This circuit board links a PCIe x4 slot to a cable connector on its face. Positions are x from the rear edge and y from the card edge's tip, in mm.

- Slot: edge from x = 45 to 79.3, 1.57 ±0.13 thick; key 1.9 wide, 8.4 deep, centred at x = 57.15. The slot's springs must be spread on entry. Keep x = 41 to 45 clear up to y = 11 for its end wall.
- The card must not enter older slots.
- Rear bracket: M3 screws at (4.3, 10.4) and (4.3, 45.4), on ears 8 wide.
- Connector centred at (66.15, 28.8): 1.2 round posts at x = 59.6 and 72.7, y = 27.95; legs 0.7 × 0.25 at x = 58.85 and 73.45, y = 25.5 and 31.3.
- Eight 85 ohm data pairs and a clock pair.
- Loads, seated: 15 N into the face at the connector; 25 N toward the slot, 16.7 from mid-thickness.
- Room: x up to 88, y up to 60.
- 20,000 a year, indoors, to 60 °C.

The pairs need a ground plane close beneath them, so this is a four-layer FR4 board, routed to shape.

It ends with the card edge at 79.3 mm. At 50 mm high it covers the upper ear, which reaches 49.4 mm. A corner tab 15 mm wide runs down to y = 4.5 to hold the lower screw, because the edge beside it is at 12.75. A second tab, 7.65 mm wide, blocks older slots, and a 4 mm gap beside it clears the slot's end wall.

A 20 degree bevel, 1.3 mm deep on both faces, leaves a tip about 0.6 mm thick to spread the springs. Shoulder corners have 0.5 mm radii for the router.

Screw holes are 3.2 mm and post holes 1.3 mm. Leg holes are 1.0 mm, because a leg measures 0.74 mm across its corners.

The weakest loaded section, at the key's top, is 32.4 mm wide. The cable pull gives 25 × 16.7 / 13.3 = 31 MPa there, low for glass-epoxy.

The model, in CadQuery:

```python
"""Board."""

from math import radians, tan
import cadquery as cq

BOARD_L, BOARD_H, BOARD_T = 79.3, 50, 1.57
ROUTER_R = 0.5
KEY_X, KEY_W, KEY_DEPTH = 57.15, 1.9, 8.4
TONGUE_X, TONGUE_CHAMFER = 45, 0.5
BEVEL_ANGLE, BEVEL_DEPTH = 20, 1.3
TAB_Y, SHOULDER_Y = 4.5, 12.75
CORNER_TAB_W = 15
GUARD_TAB_X, GUARD_TAB_W, GAP_TOP = 33.35, 7.65, 13.3
SCREW_X, SCREW_YS, SCREW_HOLE = 4.3, (10.4, 45.4), 3.2
PORT_X, PORT_Y = 66.15, 28.8
LEG_X = 7.3
LEG_YS = (-3.3, 2.5)
LEG_HOLE = 1
POST_X = 6.55
POST_Y = -0.85
POST_HOLE = 1.3
LEGS = [(side * LEG_X, y) for y in LEG_YS for side in (-1, 1)]
POSTS = [(side * POST_X, POST_Y) for side in (-1, 1)]


def board_blank():
    gap_x = GUARD_TAB_X + GUARD_TAB_W
    gap_r = (TONGUE_X - gap_x) / 2
    blank = (
        cq.Workplane("XY")
        .polyline([(0, TAB_Y), (CORNER_TAB_W, TAB_Y), (CORNER_TAB_W, SHOULDER_Y), (GUARD_TAB_X, SHOULDER_Y),
                   (GUARD_TAB_X, TAB_Y), (TONGUE_X, TAB_Y), (TONGUE_X, 0), (BOARD_L, 0), (BOARD_L, BOARD_H),
                   (0, BOARD_H)])
        .close()
        .extrude(BOARD_T)
        .edges("|Z")
        .filter(lambda e: abs(e.Center().y - SHOULDER_Y) < 1e-4)
        .fillet(ROUTER_R)
    )
    for x, w, top in ((gap_x + gap_r, 2 * gap_r, GAP_TOP), (KEY_X, KEY_W, KEY_DEPTH)):
        blank = blank.cut(cq.Workplane("XY").center(x, 0).slot2D(2 * top, w, 90).extrude(BOARD_T))
    return blank.edges("|Z and <Y").chamfer(TONGUE_CHAMFER)


drop = BEVEL_DEPTH * tan(radians(BEVEL_ANGLE))
bevels = (
    cq.Workplane("YZ")
    .polyline([(0, 0), (BEVEL_DEPTH, 0), (0, drop)]).close()
    .polyline([(0, BOARD_T), (0, BOARD_T - drop), (BEVEL_DEPTH, BOARD_T)]).close()
    .extrude(BOARD_L)
)
board = (
    board_blank()
    .cut(bevels)
    .faces(">Z").workplane(origin=(0, 0, 0))
    .pushPoints([(SCREW_X, y) for y in SCREW_YS])
    .hole(SCREW_HOLE)
)
for places, d in ((LEGS, LEG_HOLE), (POSTS, POST_HOLE)):
    board = (
        board.faces(">Z").workplane(origin=(0, 0, 0))
        .pushPoints([(PORT_X + x, PORT_Y + y) for x, y in places])
        .hole(d)
    )

result = board
```
